- One of two folding blades on a small drone's rotor that turns clockwise seen from above.
- Pivot: a shoulder screw 5.5 mm from the shaft. Its shoulder is 3 mm across and 1.82 long, its head 4.5 across and 1.3 high. The blade rests on the motor's flat top, z = 0.
- It must swing freely, so that spinning pulls it straight.
- The next rotor's shaft is 146 mm away with mirrored blades of the same size. On the rear rotors the drone's body is nearer: its corner stands 70 mm from the shaft at the blades' height, so nothing may reach 64 mm from the pivot.
- Lift per blade: 0.3 N at 7,900 rpm in hover, 0.7 N at 12,000. Top speed 13,000 rpm.
- Grass, grit and sun; owners replace broken ones.
- 240,000 a year.

Spinning loads this blade far more than lift does. About 1.02 g centred 30.4 mm from the shaft pulls with 0.00102 x 0.0304 x 1361² = 57 N at 13,000 rpm. The eye's net section beside the screw is about 8 mm², so it sees some 7 MPa before any concentration. Glass-filled nylon carries that and keeps a thin blade stiff.

The blade reaches 58 mm from its pivot, which makes a 127 mm rotor and leaves room to the next one, and over 6 mm to the body. It is widest, 14 mm in plan, near mid-length and narrows to 5 mm at the tip. Pitch falls from 21° to 9° outward, since the tip meets the air faster.

The section is cambered with a round nose. It stays at least 0.8 mm thick so the mould fills, then runs out to a 0.3 mm trailing edge over the last 1.5 mm. The eye's floor is 1.7 mm under a 1.82 mm shoulder, so the tightened screw never pinches it. The screw's head is sunk in the eye almost to its top.

The model, in build123d:

```python
"""Clockwise blade."""

import math
from build123d import *

draft = 1.0
blade_l = 58
eye_d = 6.6
eye_h = 3
eye_floor = 1.7
shoulder_d = 3
blade_head_d = 4.5
blade_rows = [(2, 2.2, -2.2, 2, 2.2), (5.5, 4.2, -4.2, 13, 2), (9.5, 5.2, -6, 19, 1.7), (14.5, 5.7, -7.2, 21, 1.5), (20.5, 5.8, -8, 20, 1.3), (27.5, 5.7, -8.3, 17, 1.2),
              (34.5, 5.4, -8, 14.5, 1.2), (41.5, 4.9, -7.1, 12.5, 1.1), (47, 4.3, -6, 11, 1.1), (53, 3.5, -4.3, 10, 1), (blade_l, 2.5, -2.5, 9, 1)]
blade_mid_z, blade_rise, blade_play = 1.7, 0.9, 0.12
trailing_edge_t, trailing_wall, trailing_taper = 0.3, 0.8, 1.5      # a section keeps the nylon's least wall until it runs out to its edge


def slope(angle):
    return math.tan(math.radians(angle))


def post(at, d, z0, z1, angle=draft):
    """A round boss or core pin from z0 to its tip at z1, where it is d across."""
    base, height = Plane((*at, z0), z_dir=(0, 0, z1 - z0)), abs(z1 - z0)
    return Solid.make_cone(d / 2 + height * slope(angle), d / 2, height, base) if angle else Solid.make_cylinder(d / 2, height, base)


def bore(at, d, z0, z1):
    return post(at, d, z0, z1, 0)


def cut(*tools):
    add(list(tools), mode=Mode.SUBTRACT)


chord_stations = (0, 0.03, 0.07, 0.13, 0.25, 0.5, 0.7, 0.85, 0.95, 1)      # from the trailing to the leading edge


def aerofoil(s):
    """The thickness of a NACA four-digit section at s chords behind its nose, as a share of the greatest."""
    return 2.969 * math.sqrt(s) - 1.26 * s - 3.516 * s ** 2 + 2.843 * s ** 3 - 1.036 * s ** 4


def blade_line(row, lift):
    """Points across a cambered section from its trailing edge to its round nose: lift 1 the top, -1 the underside, 0 the mean line."""
    x, lead, trail, angle, thick = row
    edge = max(trailing_wall, thick - 0.25 * x)      # it thickens into the eye
    points = []
    for f in chord_stations:
        y = trail + f * (lead - trail)
        camber = min(0.045, 0.004 * x) * (lead - trail) * 4 * f * (1 - f)
        run_out = (trailing_wall - trailing_edge_t) * max(0, 1 - (y - trail) / trailing_taper) ** 2
        depth = (thick - 0.3 * edge) * aerofoil(1 - f) + edge * (1 - f) - run_out
        points.append(Vector(x, y, blade_mid_z + blade_rise * (1 - math.exp((2 - x) / 6)) + y * slope(angle) + camber + lift * depth / 2))
    return points


hand = -1

sections = []
for row in blade_rows:
    over, under = blade_line(row, 1), blade_line(row, -1)
    spacing = [1 - math.sqrt(1 - f) for f in chord_stations]      # closes up toward the nose, which it rounds
    faces = [Edge.make_spline(side, tangents=[(side[1] - side[0]) / spacing[1], Vector(0, 0, -lift * 1.48 * row[4])], parameters=spacing, scale=False) for side, lift in ((over, 1), (under, -1))]
    sections.append(Wire([*faces, Edge.make_line(under[0], over[0])]))
with BuildPart() as part:
    add(Solid.make_loft(sections))
    add(bore((0, 0), eye_d, 0, eye_h))
    cut(bore((0, 0), shoulder_d + blade_play, -1, eye_h), bore((0, 0), blade_head_d + 0.3, eye_floor, eye_h + 1))
    if hand < 0:
        mirror(about=Plane.XZ, mode=Mode.REPLACE)

result = part.part
```
